- Inside a camera head that pans without end, this part makes the slip ring's rotor turn with the head.
- Datum: pan axis, and z 0 on the top face of the encoder reader, which is fixed to the head.
- Rotor tube: on the axis, 12 mm diameter, with two flats 10 mm apart from z -0.5 to +5. Its leads bend out toward -x between the flats, at z 2.5.
- Encoder reader: from x 20 to 41, 20 mm wide, with two M3 screws at x 36, y ±6, which come from above.
- A fixed shaft ends at z -1; a cross shaft passes over the axis at z +7.
- Load: only the slip ring's drag. The tube may run slightly out of true and must not be pushed sideways.
- Dry, -20 to 50 °C. 100 a year.

Only a little drag has to be carried, but the tube must stay free to wander. A flat fork turns the tube by its flats and leaves it free along the slot and up and down; across the slot, the tube has only the play at its flats.

The slot is 11 mm wide, 0.5 mm clear of each flat, and ends 0.5 mm beyond the tube. With only 0.1 mm at each flat it would be too narrow: the slip ring's own M3 screws sit in 3.4 mm holes and let it stand 0.2 mm off the pan axis, so even a fork true to the pan axis would push the tube sideways by 0.1 mm twice a turn. At 11 mm, the 12 mm tube still can't slip round in the slot, and only lags by 10° either way. The arm's own screw holes let the fork swing 1.2 mm to either side, so it must be centred with a 0.5 mm feeler at each flat before the screws are tightened. The tube then strays at most 0.4 mm from the middle of the slot as the head turns, and stays clear. It is open toward -x, the side where the leads come out, so the arm can be lowered over the tube without trapping them.

The arm is 1.5 mm stainless 304, 45 x 22 mm. It lies on the encoder reader and shares its two M3 screws through 3.4 mm holes, so it needs no bracket. Its underside passes 1 mm over the fixed shaft's end, and 5.5 mm remain up to the cross shaft.

It is cut flat by laser and needs no bend. Tumbling takes the burr off the slot, which would otherwise scrape the tube and nick the leads.

The part in FreeCAD (millimetres):

```python
"""Slip ring arm."""

import FreeCAD as App
import Part
from FreeCAD import Vector

CLEAR = {3: 3.4, 4: 4.5, 5: 5.5, 6: 6.6, 8: 9}  # ISO 273 medium clearance holes
READER_X = 36
READER_END = 41
READER_HOLES = (-6, 6)
RING_ARM_T = 1.5
RING_TUBE = (8, 12)
RING_FLATS = (10, 5.5)
Z = Vector(0, 0, 1)


def block(x, y, z):
    return Part.makeBox(x[1] - x[0], y[1] - y[0], z[1] - z[0], Vector(x[0], y[0], z[0]))


def rods(spots, way, d, length):
    return [Part.makeCylinder(d / 2, length, at, way) for at in spots]


# turns the slip ring's rotor with the head
arm = block((-4, READER_END), (-11, 11), (0, RING_ARM_T))
arm = arm.makeFillet(2, [e for e in arm.Edges if e.BoundBox.ZLength > RING_ARM_T / 2])
slot = block((-5, RING_TUBE[1] / 2 + 0.5), (-RING_FLATS[0] / 2 - 0.5, RING_FLATS[0] / 2 + 0.5), (0, RING_ARM_T))  # the tube strays up to 0.4 from the slot's middle
holes = rods([Vector(READER_X, y, 0) for y in READER_HOLES], Z, CLEAR[3], RING_ARM_T)
arm = arm.cut([slot] + holes)

result = arm
Part.show(result)
```
